This cover closes a 36 mm motor can and holds the rotor's rear bush. Distances run rearward from its inner face; x and y are from the axis.
- Can: the cover drops on a step in a 34.79 mm bore. 1.8 mm of rim stands above the step, to be staked over the cover.
- Bush: 8.03 mm in diameter and 3.5 mm long, pressed in from inside. The shaft is 3.175 mm and ends at 4.3 mm; that end must be reached from behind, to support it while a gear is pressed on the other.
- Brush holder, against the inner face: two grommets, 7 × 3.2 mm, at x = 0, y = ±11.95. Its openings must stay clear: slots 6.4 × 2.2 mm at (8.2, −5) and (−8.2, 5), and 3 mm holes at 11.5 mm radius, 20 and 200°.
- Bush and rim concentric within a few hundredths. It must not rust in indoor air. 20,000 a year.

The cover is a disc with a cup for the bush, so it is blanked and drawn from 0.91 mm DC01. That leaves about 0.9 mm of can rim to stake over it.

Drawing alone will not hold bush and rim concentric. The cup is drawn undersize, then its seat is bored and the rim turned in one holding. The cover is then zinc-plated against rust, which adds 0.01 mm to the rim's diameter and takes as much off the seat's, so the seat is bored to 8.01 mm and the rim turned to 34.75 mm. As plated, the bush has 0.03 mm of press and the rim 0.03 mm of play in the can.

The cup is 3.5 mm deep, as long as the bush. A 5 mm hole in its end lets a support reach the shaft, which stops just inside the outer face. The grommet slots are 7.4 × 3.6 mm, so the grommets also set the cover's angle. The holder's slots and vents are repeated in the cover at full size.

CAD program (build123d, mm):

```python
"""Rear cover."""

from math import cos, radians, sin
from build123d import *

BODY_D = 36
FIT = 0.2  # play between moulded, drawn, punched or drilled faces
SLIP = 0.03  # play of spigots and bushes, on the diameter
PLATING = 0.01  # what 5 um of zinc adds to a diameter; can and cover are drawn bare
CAN_T = 0.91
CAN_R = BODY_D / 2
BOSS_CORNER = 0.5
COVER_SEAT_D = 34.8  # a step bored in the mouth centres and seats the cover
REAR_BUSH_D, REAR_BUSH_L = 8, 3.5
REAR_SEAT_D = REAR_BUSH_D + PLATING
COVER_D = COVER_SEAT_D - SLIP - 2 * PLATING
COVER_HOLE = 5
COVER_VENT_D, COVER_VENT_R, COVER_VENT_ANGLES = 3, 11.5, (20, 200)
SPREADER_SLOT, SPREADER_PLACES = (6.4, 2.2), ((8.2, -5), (-8.2, 5))  # two pins reach through to hold the brushes apart
GROMMET_L = 7
GROMMET_W = 3.2
COVER_SLOT = (GROMMET_L + 2 * FIT, GROMMET_W + 2 * FIT)
LEAF_T = 0.2
LEAF_Y = 11.5
TERMINAL_T = 0.5
TERMINAL_R = LEAF_Y + LEAF_T + TERMINAL_T / 2


def polar(r, angle):
    return r * cos(radians(angle)), r * sin(radians(angle))


def corners(sketch, *points):
    """The corners of a sketch under construction that lie at these points."""
    return [sketch.vertices().sort_by_distance((*p, 0))[0] for p in points]


def rear_vents():
    """The openings through both holder and cover, as a sketch."""
    with BuildSketch(mode=Mode.PRIVATE) as sketch:
        with Locations(*[polar(COVER_VENT_R, a) for a in COVER_VENT_ANGLES]):
            Circle(COVER_VENT_D / 2)
        with Locations(*SPREADER_PLACES):
            SlotOverall(*SPREADER_SLOT)
    return sketch.sketch


def cover_section(wall, r=CAN_R):
    """Half of all that lies before the cover's inner face, or with wall = CAN_T its outer, on the XZ plane."""
    boss_r, top = (REAR_BUSH_D - FIT) / 2 + wall, REAR_BUSH_L + wall  # as drawn, before boring
    with BuildSketch(Plane.XZ, mode=Mode.PRIVATE) as section:
        Polygon((0, -10), (r, -10), (r, wall), (boss_r, wall), (boss_r, top), (0, top), align=None)
        fillet(corners(section, (boss_r, top)), BOSS_CORNER + wall)
        fillet(corners(section, (boss_r, wall)), BOSS_CORNER + CAN_T - wall)
    return section.sketch


with BuildPart() as part:
    revolve(cover_section(CAN_T), Axis.Z)
    revolve(cover_section(0), Axis.Z, mode=Mode.SUBTRACT)
    # The rim runs true with the bush's seat; the holder's grommets clock the cover
    with BuildSketch():
        Circle(COVER_D / 2)
    extrude(amount=REAR_BUSH_L + CAN_T, mode=Mode.INTERSECT)
    with BuildSketch():
        with GridLocations(0, 2 * TERMINAL_R, 1, 2):
            SlotOverall(*COVER_SLOT)
        add(rear_vents())
    extrude(amount=CAN_T, mode=Mode.SUBTRACT)
    with BuildSketch():
        Circle(REAR_SEAT_D / 2)
    extrude(amount=REAR_BUSH_L, mode=Mode.SUBTRACT)
    Hole(COVER_HOLE / 2)

result = part.part
```
